This is the fixed half of a finger-tightened coupling that joins a rigid gas manifold to an upright tube. Datum: its mouth, facing down; heights upward on the tube's axis.

- The lower tube is 6.35 mm outside and 4.55 mm bore, with a tapered tip. It enters from below and must stop at 9.5 mm.
- An O-ring, 6.07 mm inside with a 1.78 mm cord, seals on that tube. A sleeve nose of 9.9 mm pushes it from below, to 2.3 mm finger-tight and 2.5 mm at most.
- The sleeve's 11.4 mm flange stops on the mouth.
- A nut with a 1/2-28 UNEF thread draws the sleeve up.
- The manifold leg, a tube of 6.35 x 0.9 mm, begins at 28.5 mm and is permanently joined.
- Nitrogen with moist HF, 0.35 bar at most, 15 to 60 °C.

Fingers give little force, so the O-ring is wedged instead of pressed flat. It lies in a 10 mm seat that ends in a 30° cone, and the sleeve drives it up the cone and inward onto the tube. The seat's cylinder alone would leave 1.825 mm for a 1.78 mm cord, which is no squeeze at all.

Above the cone a 6.6 mm bore guides the tube for about 3 mm, below its tapered tip. The bore then steps to 4.6 mm, and this shoulder stops the tube at 9.5 mm with hardly any change in the gas passage.

The thread covers the first 7.5 mm. The neck above it is 9.5 mm in diameter. From there a stub of the leg's own 6.35 mm diameter runs 17 mm to a butt weld, which keeps the weld 19 mm from the tube's stop.

The body is turned from 316L bar, with seat and bore cut in one chucking so that they are concentric.

The model, in OpenSCAD:

```openscad
// Coupling body.

$fn = 96;

tube_d = 6.35;
gland_d = 12.7;
gland_l = 7.5;
gland_lead = 0.6;
neck_d = 9.5;
neck_l = 11.5;
body_l = 28.5;
slip_d = 6.6;
socket_l = 9.5;
body_bore = 4.6;
seat_d = 10;  // ends in a cone that wedges the ring onto the tube
seat_l = 2.4;
seat_angle = 30;
seat_lead = 0.2;
seat_cone = (seat_d - slip_d) / 2 / tan(seat_angle);

// Round piece, from the (diameter, z) corners of its half section.
module turned(points) {
    rotate_extrude()
        polygon([for (p = points) [p[0] / 2, p[1]]]);
}

turned([
    [seat_d + 2 * seat_lead, 0],
    [gland_d - 2 * gland_lead, 0],
    [gland_d, gland_lead],
    [gland_d, gland_l],
    [neck_d, gland_l],
    [neck_d, neck_l],
    [tube_d, neck_l],
    [tube_d, body_l],
    [body_bore, body_l],
    [body_bore, socket_l],
    [slip_d, socket_l],
    [slip_d, seat_l + seat_cone],
    [seat_d, seat_l],
    [seat_d, seat_lead]
]);
```
